The top of a folding dog grooming table is an 18 mm MDF board with 2 mm rubber matting glued on, embossed with studs 0.5 mm high. Both measure 911 x 531 mm, with corners of 48 mm radius. We need the edging that protects this edge from water and knocks and keeps the mat from lifting.

Take the mat's face and the board's edge as datum. A removable clamp grips the middle of each short side. There the edging has 4.3 mm of room outward, with a 4.5 mm radius in the clamp's upper corner, and 2 mm above the mat for the first 4.5 mm inward. Dogs step on the edge, and hands and coats brush along it. It gets wet daily with water and shampoo. We build 20,000 tables a year.

The edging needs one constant section all round, so I extrude it in aluminium 6063. The wall is 2 mm thick. A lip 1.2 mm high reaches 4 mm over the mat, which stays inside the clamp's room. The wall ends 2 mm below the board, so that water drips off instead of creeping under. From above, the lip alone doesn't keep water out: it rests on the mat's studs, and water runs between them, through a gap 0.5 mm high, to the MDF. So I bed the band in neutral silicone when it is screwed on: a 2 mm bead under the lip all round, and some in the two joints and the screw holes. The bead's section is 3.1 mm², and the gap under the lip takes at most 4 x 0.5 = 2 mm². The rest squeezes out and is wiped off.

The upper outer edge is broken by 0.5 mm. Paws and hands also meet the lip's inner edge and the wall's two lower edges, and square corners would be sharp there. The section rounds all three at 0.5 mm radius, so the die makes them at no extra work.

At the corners the lip's inner edge bends at 44 mm radius and the wall's middle at 49, so the lip shortens by about 10 percent. The section is therefore bent soft, and reaches its T6 strength afterwards. Anodising suits the wet.

I make the ring in two equal halves with two bends each. They meet with a 0.6 mm gap in the middle of the short sides, behind the clamps, which takes up errors in length. Each half has six countersunk 3.4 mm holes, 11 mm below the mat's face and so in the middle of the board's thickness. The nearest is 57 mm from a bend.

The model, in FreeCAD:

```python
"""Edge band. Half of the edge band; the halves butt behind the clamps.
The origin is on the floor under the middle of the table; the mat's face is at z = 760."""

import FreeCAD as App
import Part
from FreeCAD import Vector

HEIGHT, TOP_L, TOP_W, TOP_R = 760, 915, 535, 50
BAND_T, BAND_DROP, LIP_W, LIP_T, BAND_GAP = 2, 22, 6, 1.2, 0.6
BAND_SCREW_X, BAND_SCREW_Y, BAND_SCREW_DROP = 250, (24, 160), 11
BAND_HOLE = 3.4
BAND_SINK = 6
BAND_EDGE_R = 0.5  # on the edges that paws and hands meet
BOARD_L, BOARD_W, BOARD_R = TOP_L - 2 * BAND_T, TOP_W - 2 * BAND_T, TOP_R - BAND_T
SIDES = (-1, 1)


def line(start, end):
    return Part.LineSegment(start, end).toShape()


def quarter(start, center, end):
    """A quarter circle from start to end."""
    middle = center + (start - center + end - center).normalize() * (start - center).Length
    return Part.Arc(start, middle, end).toShape()


def band_screws():
    """Where the screws of the front half of the band lie, each with the direction out of the band."""
    z = HEIGHT - BAND_SCREW_DROP
    front = [(Vector(s * BAND_SCREW_X, -TOP_W / 2, z), Vector(0, -1, 0)) for s in SIDES]
    ends = [(Vector(s * TOP_L / 2, -y, z), Vector(s, 0, 0)) for s in SIDES for y in BAND_SCREW_Y]
    return front + ends


def band_path():
    x, y = BOARD_L / 2, BOARD_W / 2
    a = Vector(-x, -BAND_GAP / 2, HEIGHT)
    b = Vector(-x, -y + BOARD_R, HEIGHT)
    c = Vector(-x + BOARD_R, -y, HEIGHT)
    d = Vector(x - BOARD_R, -y, HEIGHT)
    e = Vector(x, -y + BOARD_R, HEIGHT)
    f = Vector(x, -BAND_GAP / 2, HEIGHT)
    return Part.Wire([
        line(a, b),
        quarter(b, Vector(-x + BOARD_R, -y + BOARD_R, HEIGHT), c),
        line(c, d),
        quarter(d, Vector(x - BOARD_R, -y + BOARD_R, HEIGHT), e),
        line(e, f),
    ])


def band_section():
    """Inward and upward from the mat's edge. Silicone fills the gaps between the mat's studs under the lip."""
    r, lip = BAND_EDGE_R, LIP_W - BAND_T

    def at(x, z):
        return Vector(-BOARD_L / 2 + x, -BAND_GAP / 2, HEIGHT + z)

    return Part.Wire([
        line(at(0, 0), at(lip, 0)),
        line(at(lip, 0), at(lip, LIP_T - r)),
        quarter(at(lip, LIP_T - r), at(lip - r, LIP_T - r), at(lip - r, LIP_T)),
        line(at(lip - r, LIP_T), at(0.5 - BAND_T, LIP_T)),
        line(at(0.5 - BAND_T, LIP_T), at(-BAND_T, LIP_T - 0.5)),
        line(at(-BAND_T, LIP_T - 0.5), at(-BAND_T, r - BAND_DROP)),
        quarter(at(-BAND_T, r - BAND_DROP), at(r - BAND_T, r - BAND_DROP), at(r - BAND_T, -BAND_DROP)),
        line(at(r - BAND_T, -BAND_DROP), at(-r, -BAND_DROP)),
        quarter(at(-r, -BAND_DROP), at(-r, r - BAND_DROP), at(0, r - BAND_DROP)),
        line(at(0, r - BAND_DROP), at(0, 0)),
    ])


band = band_path().makePipeShell([band_section()], True, False, 1)
for point, out in band_screws():
    hole = Part.makeCylinder(BAND_HOLE / 2, BAND_T + 1, point, -out)
    sink = Part.makeCone(BAND_SINK / 2, 0, BAND_SINK / 2, point, -out)  # 90 degrees
    band = band.cut(hole.fuse(sink))

result = band.removeSplitter()
Part.show(result)
```
